The operator of a spraying drone opens its filler many times a day, in wet gloves. This part closes it.

Heights count from the step on which the filler's collar rests:

- The collar is 112 mm across, with its top at 4. Four tabs stand out to a 59 mm radius, each 36° wide and 90° apart, between heights 1.5 and 4.
- A soft foam gasket, 99 x 103 mm and 3 mm thick, lies on the collar's top and seals when squeezed to 2.2.
- The collar's mouth is 98.8 mm wide. In it a loose strainer hangs by its rim, whose top is at 2.5, and has to stay down.
- A push-in vent valve needs a 12 mm hole in a 2.5 mm wall, in the middle.
- Less than a quarter turn should open it, with a definite stop at each end.
- Farm chemicals, sun and dirt. 20,000 a year.

Polypropylene stands up to the chemicals and wears well as a twist lock. Plain grades turn brittle in the sun and the claws would crack, so it has to be a UV-stabilised one. A screw thread would need more turning and collect dirt, so I use four claws that slip under the collar's tabs in a 48° turn.

Each claw overlaps its tab by 2.6 mm and starts with a ramp 1.0 mm deep, which draws the cap down onto the gasket; the foam needs 0.8 mm of that. The cap's underside then sits at 6.2 and squeezes the foam to 2.2 mm. A post beside each claw meets the tabs at both ends of the turn.

Undercut claws usually need slides. Here a window above each claw lets the steel of the upper mould half reach down and form it, so the mould has two parts. The windows lie outside the gasket and don't leak.

A ring on the underside, 98 mm across, enters the collar and ends 0.2 mm above the strainer's rim. On top, a bar 15 mm high gives gloved fingers their grip, and low ribs stiffen the 2.5 mm plate.

The model, in build123d:

```python
"""Tank cap. A twist cap: four claws turn under the collar's tabs, up to their stops."""

from math import cos, radians, sin, tan
from build123d import *

SHUT_OFF = 3.5
SHELL = 2.5
TANK_WALL = 3
NECK_D = 104
GASKET_GAP = 2.2


def slope(angle):
    return tan(radians(angle))


def polar(r, angle):
    return r * cos(radians(angle)), r * sin(radians(angle))


def outline(corners, r=0):
    if sum(a[0] * b[1] - a[1] * b[0] for a, b in zip(corners, [*corners[1:], corners[0]])) < 0:
        corners = corners[::-1]
    face = Face(Wire.make_polygon([(x, y, 0) for x, y in corners]))
    return face.fillet_2d(r, face.vertices()) if r else face


def oblong(w, h, r=0, x=0, y=0):
    return outline([(x - w / 2, y - h / 2), (x + w / 2, y - h / 2), (x + w / 2, y + h / 2), (x - w / 2, y + h / 2)], r)


def around(face, count, first=0):
    return [Rot(0, 0, first + 360 * k / count) * face for k in range(count)]


def pad(sketch, z0, z1, draft=0, on=Plane.XY, mode=Mode.ADD):
    """Extrudes a sketch from height z0, where it has its size, to z1."""
    faces = [on.offset(z0) * (f if z1 > z0 else -f) for f in (sketch if isinstance(sketch, list) else [sketch])]
    return extrude(faces, abs(z1 - z0), taper=draft, mode=mode)


def turned(profile, on=Plane.XY, mode=Mode.ADD):
    """Revolves (radius, height) corners about the plane's normal."""
    return revolve(on.location * Plane.XZ.location * outline(profile), Axis(on.origin, on.z_dir), mode=mode)


COLLAR_R = 56
COLLAR_TOP = 4
TAB_Z = 1.5
TAB_R = 59
TAB_FROM = 27
TAB_ANGLE = 36
CAP_TURN = 48
CAP_R, CAP_FOOT, CAP_UNDER, CAP_BAR = TAB_R + 3, -1, COLLAR_TOP + GASKET_GAP, 15


def sectors(profile, start, end):
    """Four equal pieces of a turned ring."""
    return around(Solid.revolve(Plane.XZ * outline(profile), end - start, Axis.Z), 4, TAB_FROM + start)


def cap_windows():
    """Over each claw, for the steel that forms its face and its lead-in ramp."""
    ramp = pad(outline([(-3, TAB_Z - 1.4), (8, TAB_Z), (45, TAB_Z), (45, -2), (-3, -2)]), 30, 70, on=Plane.YZ, mode=Mode.PRIVATE)
    ring = turned([(COLLAR_R - 0.2, 0), (TAB_R + 0.7, 0), (TAB_R + 0.85, 10), (COLLAR_R - 0.2 - 10 * slope(SHUT_OFF), 10)], mode=Mode.PRIVATE)
    for angle, s in ((-1, -1), (TAB_ANGLE, 1)):
        ring = ring.solid().split(Plane((0, 0, TAB_Z), z_dir=(*polar(1, angle + 90 * s), -slope(SHUT_OFF))), Keep.BOTTOM)
    windows = around(ring, 4, TAB_FROM)
    return [window - claw for window, claw in zip(windows, around(ramp, 4, TAB_FROM))]


top, bore, spigot = CAP_UNDER + SHELL, TAB_R + 0.3, NECK_D / 2 - TANK_WALL
with BuildPart() as cap:
    turned([(bore + 0.15, CAP_FOOT), (CAP_R, CAP_FOOT), (CAP_R - 0.2, top - 1), (CAP_R - 1.2, top), (6, top), (6, CAP_UNDER),
            (spigot - 2, CAP_UNDER), (spigot - 1.8, 2.7), (spigot - 0.2, 2.7), (spigot, CAP_UNDER), (bore - 0.05, CAP_UNDER)])
    add(sectors([(COLLAR_R + 0.4, CAP_FOOT), (CAP_R - 1, CAP_FOOT), (CAP_R - 1, CAP_UNDER + 1), (COLLAR_R + 0.25, CAP_UNDER + 1)], 0, 90 - CAP_TURN))
    add(cap_windows(), mode=Mode.SUBTRACT)
    pad([rib for a in (45, 90, 135) for rib in around(oblong(38, 2.2, 0, 34), 2, a)], top - 0.5, top + 5, 2)
    pad(around(oblong(43, 3, 1, 36.5), 2), top - 0.5, top + CAP_BAR, 1)  # the grip bar

result = cap.part
```
